This wheel shows the tens, 0 to 9, in a pipette's counter, in figures at least 2.5 mm high, read from the side.

Heights are from its underside. It turns on a fixed tube, 9.8 mm across there and narrowing upward by 0.6° a side. Other wheels bear on it at 0 and 6.7 mm, inside a clear 18 mm tube.

Two eight-toothed pinions of module 0.75, 7.4 mm across the tips, turn 10.5 mm from its axis. The figures are read a quarter turn clockwise from them, seen from above.
- The upper one, toothed from 5.7 to 7.6 mm, moves this wheel one figure per quarter turn.
- The lower one has all its teeth up to 0.95 mm, and every second tooth up to 1.95 mm. This wheel must move it a quarter turn once a revolution and lock it the rest of the time.

Loads are a few newtons, dry, at room temperature. We need 50,000 a year.

Three jobs are stacked in 6.7 mm: carry teeth below, the figure drum, and a gear on top. One acetal moulding does them all; it runs dry and holds small teeth well.

- **Gear:** a quarter turn of the pinion is two teeth. Twenty teeth make that 2/20 of a turn, which is one figure.
- **Carry:** two teeth at the bottom move the lower pinion two teeth in each revolution.
- **Lock:** the drum's lowest 1 mm is a plain rim, 16 mm across. It reaches 8 - (10.5 - 3.7) = 1.2 mm into the path of the pinion's long teeth. Two of them straddle it, so the pinion cannot turn. A gap in the rim at the carry teeth lets a long tooth through.
- **Figures:** the drum is 4.4 mm high. Less the rim and 0.6 mm of ticks, 2.8 mm remain.

The bore follows the tube's taper with 0.15 mm of play a side.

CAD program (FreeCAD, mm):

```python
"""Tens wheel."""

import FreeCAD as App
import Part
from FreeCAD import Vector
from math import acos, cos, pi, radians, sin, tan

DRAFT = 0.6  # degrees
SLOPE = tan(radians(DRAFT))
PLAY = 0.15  # a side, between mouldings
DECK_Z = 31
MODULE, WHEEL_TEETH, BACKLASH = 0.75, 20, 0.12
DRUM_R = 8
GEAR_R = 7.95
WHEEL_ROOT_R = 6.55
GEAR_H, DRUM_H, LOCK_H, TICK_H, FIGURES = 1.15, 4.4, 1, 0.6, 10  # between locking rim and ticks, a drum has 2.8 for its figures
WHEEL_H = DRUM_H + 2 * GEAR_H
UNITS_Z = 51.2
TENS_Z = UNITS_Z - WHEEL_H
TUBE_R = 5.05
ORIGIN, UP = Vector(0, 0, 0), Vector(0, 0, 1)


def tube_r(z):
    """The radius of the tube that the wheels run on, z above the lower end of the pipette's handle; this wheel's underside lies at TENS_Z."""
    return TUBE_R - (z - DECK_Z) * SLOPE


def toothed(count, root_r, tip_r, angles, low, height):
    """A root circle with involute teeth, of a gear of count teeth, at the given angles, extruded from low."""
    pitch_r = MODULE * count / 2
    base_r = pitch_r * cos(radians(20))
    involute = lambda r: tan(acos(min(base_r / r, 1))) - acos(min(base_r / r, 1))
    half = lambda r: pi / 2 / count - BACKLASH / 2 / pitch_r + involute(pitch_r) - involute(r)
    at = lambda r, side: Vector(r * cos(half(r)), side * r * sin(half(r)), low)
    mid_r = (base_r + tip_r) / 2
    outline = [
        Part.Arc(at(base_r, 1), at(mid_r, 1), at(tip_r, 1)).toShape(),
        Part.Arc(at(tip_r, 1), Vector(tip_r, 0, low), at(tip_r, -1)).toShape(),
        Part.Arc(at(tip_r, -1), at(mid_r, -1), at(base_r, -1)).toShape(),
    ]
    outline += Part.makePolygon([at(base_r, -1), at(root_r - 0.2, -1), at(root_r - 0.2, 1), at(base_r, 1)]).Edges
    tooth = Part.Face(Part.Wire(outline)).extrude(Vector(0, 0, height))
    root = Part.makeCylinder(root_r, height, Vector(0, 0, low))
    return root.fuse([tooth.rotated(ORIGIN, UP, a) for a in angles]).removeSplitter()


z = TENS_Z
drum_z = GEAR_H

pitch, band, top = 360 / WHEEL_TEETH, drum_z + LOCK_H, drum_z + DRUM_H
pair = toothed(WHEEL_TEETH, WHEEL_ROOT_R, DRUM_R + 0.2, (pitch / 2, 1.5 * pitch), PLAY, band - PLAY)

# the locking rim is open between the two teeth
rim = Part.makeCylinder(DRUM_R + 0.4, LOCK_H, Vector(0, 0, drum_z), UP, 360 - pitch)
rim = rim.rotated(ORIGIN, UP, 1.5 * pitch)
wheel = Part.makeCylinder(WHEEL_ROOT_R - 0.3, band).fuse([pair, rim]).removeSplitter()
wheel = wheel.common(Part.makeCylinder(DRUM_R, top))

drum = Part.makeCone(DRUM_R, DRUM_R - (top - band) * SLOPE, top - band, Vector(0, 0, band))
wheel = wheel.fuse(drum).removeSplitter()

tick = Part.makeBox(0.6, 0.4, 2 * TICK_H, Vector(DRUM_R - 0.3, -0.2, top - TICK_H))
wheel = wheel.cut([tick.rotated(ORIGIN, UP, -90 + k * 360 / FIGURES) for k in range(FIGURES)])

gear = toothed(WHEEL_TEETH, WHEEL_ROOT_R, GEAR_R, [(k + 0.5) * pitch for k in range(WHEEL_TEETH)], top, GEAR_H)
wheel = wheel.fuse(gear).removeSplitter()

deep = top + GEAR_H
wheel = wheel.cut(Part.makeCone(tube_r(z) + PLAY, tube_r(z + deep) + PLAY, deep))

result = wheel.removeSplitter()
Part.show(result)
```
